Four of these a year go on the thrusters of an underwater robot. Each thruster is a 60 mm tube, 126 mm long, between two caps with 12 mm flanges, 150 mm over all. The caps have flats 31 mm from the axis and 36 mm wide, with two M3 threads each, 14 mm apart across the flat and 6 mm in from the outer face. A mounting bar holds the caps on the opposite side; this piece holds them on the free side. Warm air in the tube pushes them apart with about 30 N, and a knock on the propeller guard adds about 100 N of pull. It lives in fresh water.

A straight flat strip is enough, because the flats stand 1 mm proud of the tube and the bar passes over it without touching. It is laser-cut from 4 mm 6061 sheet, then tumbled and anodised against the water.

The length is the thruster's 150 mm, so the ends finish flush with the caps. The width of 25 mm stays inside the 36 mm flats and leaves 3.8 mm of metal outside the holes. Four 3.4 mm holes match the threads, 138 mm apart lengthwise. Two screws at each end also stop the caps from twisting against each other.

Strength doesn't decide the section: 130 N over (25 - 6.8) x 4 = 73 mm² is under 2 MPa. The corners have a 1 mm radius.

CAD program (FreeCAD, mm):

```python
"""Tie bar."""

import FreeCAD as App
import Part
from FreeCAD import Vector

CLEAR = {2.5: 2.9, 3: 3.4, 4: 4.5, 5: 5.5}
THRUSTER_L = 150
CAP_FLANGE = 12
BAR_W = 25
BAR_T = 4
BAR_PITCH = 14
BAR_ENDS = [Vector(k * BAR_PITCH / 2, e * (THRUSTER_L - CAP_FLANGE) / 2, 0) for e in (-1, 1) for k in (-1, 1)]

bar = Part.makeBox(BAR_W, THRUSTER_L, BAR_T, Vector(-BAR_W / 2, -THRUSTER_L / 2, 0))
bar = bar.makeFillet(1, [e for e in bar.Edges if e.BoundBox.ZLength > BAR_T / 2])
bar = bar.cut([Part.makeCylinder(CLEAR[3] / 2, BAR_T, p) for p in BAR_ENDS])

result = bar
Part.show(result)
```
